- Carries the middle of a T-shaped radio antenna, low behind a small quadcopter's body.
- Datum: craft centre, x left, y aft, z up from the ground.
- It sits on a plate whose top is at z 9 and whose rear edge is at y 65.8. That edge has a notch that runs forward to y 63 and narrows from 17.2 to 13.2 mm.
- Two posts, 5 mm in diameter, stand on the plate at (±11.5, 62). The piece above them rests on this part at z 11.
- The video transmitter, 32 mm wide, stands on the same plate in front of the posts. Its rear face is at y 58.5 and it reaches up to z 18.
- The antenna lies across the craft at y 69.4, z 4.7. Its middle sleeve is 4.6 mm thick and reaches 12 mm to each side. Its cable leaves aft and upward.
- The pilot should be able to push the antenna in from behind and pull it out again.
- Crash knocks and wet grass; keep off the ground.
- Quantity: 1,500 a year.

The antenna has to snap in from behind, while the holder itself drops over two upright posts. Those features face different ways, so I print it in nylon powder and avoid a mould with slides. PA12 is springy enough for the clips.

A 2 mm plate with two 5.2 mm holes fits over the posts. The piece above traps it, so it needs no screws. Its front edge stays 0.3 mm behind the transmitter: powder printing holds about 0.2 mm, so at 0.1 mm some holders would touch there and need filing. That leaves a wall of 0.6 mm in front of each post, thin over only about 2 mm. Even if it prints 0.2 mm thinner, a 100 N tug on the antenna puts 25 N on each side of each post, and 25 / (0.4 × 2) = 31 MPa; printed PA12 bears about 45. A web reaches 3 mm down into the notch of the plate below, with 0.2 mm of clearance at its front.

Two clips, each 4.6 mm wide, hang at x ±8.9, where they hold the sleeve on both sides of the cable. Their seats are 4.6 mm like the sleeve, and their mouths 3.9 mm, so the sleeve snaps past 0.7 mm of interference. The clips end 1 mm above the ground. A bridge joins them at the top.

CAD program (CadQuery, mm):

```python
"""Antenna holder."""

import cadquery as cq

PLATE_T = 2
ARM_T = 4
ARM_Z = 3
MIDDLE_Z = ARM_Z + ARM_T
DECK_Z = MIDDLE_Z + PLATE_T
POST_X = 11.5
POST_Y = 62
POST_D = 5
TAIL_SIDE = 15
HOLDER_T = 2
SNUG = 0.2
SLEEVE_Y = 58.8  # 0.3 behind the transmitter; leaves a 0.6 wall in front of the posts
BRIDGE_Y = 72.5
BRIDGE_NOTCH = 2.6
DIPOLE_AT = (69.4, 4.7)
DIPOLE_HUB_D = 4.6
CLIP_X = 8.9
CLIP_W = 4.6
CLIP_MOUTH = 3.9
CLIP = [(65.95, 1, 2.5), (72, 1, 2), (74.6, 1.6, 0.5), (74.6, 7.8, 0.5), (73.6, DECK_Z + HOLDER_T), (65.95, DECK_Z + HOLDER_T)]


def both_sides(half):
    """A closed outline from its half on +x."""
    return [*half, *((-c[0], c[1]) for c in reversed(half))]


y, z = DIPOLE_AT
mouth = [(y, z - CLIP_MOUTH / 2), (y + 2.5, z - CLIP_MOUTH / 2), (y + 6, z - 2.5), (y + 6, z + 2.5), (y + 2.5, z + CLIP_MOUTH / 2), (y, z + CLIP_MOUTH / 2)]
yoke = [(7.9, 63.2), (7.9, SLEEVE_Y), (TAIL_SIDE, SLEEVE_Y), (TAIL_SIDE, 67.4), (CLIP_X + CLIP_W / 2, 69.8), (CLIP_X, 69.8), (CLIP_X, BRIDGE_Y)]
web = [(6, 63.2), (7.6, 65.95), (7.6, 66.6), (6.6, 66.6), (6.6, 65.8)]

clip = cq.Workplane("YZ").polyline([c[:2] for c in CLIP]).close().extrude(CLIP_W / 2, both=True)
for corner in CLIP:
    if len(corner) > 2:
        spot = (0, corner[0], corner[1])
        clip = clip.edges("|X").edges(cq.selectors.NearestToPointSelector(spot)).fillet(corner[2])

holder = (
    cq.Workplane("XY", origin=(0, 0, DECK_Z))
    .polyline(both_sides(yoke)).close().extrude(HOLDER_T)
    .edges("|Z").edges("<Y").fillet(3)
)
holder = holder.union(
    cq.Workplane("XY", origin=(0, 0, MIDDLE_Z - 1)).polyline(both_sides(web)).close().extrude(PLATE_T + 1)
)
for x in (CLIP_X, -CLIP_X):
    holder = holder.union(clip.translate((x, 0, 0)))

holder = (
    holder
    .cut(cq.Workplane("YZ").polyline(mouth).close().extrude(TAIL_SIDE, both=True))
    .cut(cq.Workplane("YZ").moveTo(*DIPOLE_AT).circle(DIPOLE_HUB_D / 2).extrude(TAIL_SIDE, both=True))
    .cut(
        cq.Workplane("XY", origin=(0, 0, DECK_Z))
        .pushPoints([(POST_X, POST_Y), (-POST_X, POST_Y)])
        .circle((POST_D + SNUG) / 2)
        .extrude(HOLDER_T + 1)
    )
    .cut(cq.Workplane("XY", origin=(0, BRIDGE_Y, DECK_Z)).circle(BRIDGE_NOTCH / 2).extrude(HOLDER_T))
)

result = holder
```
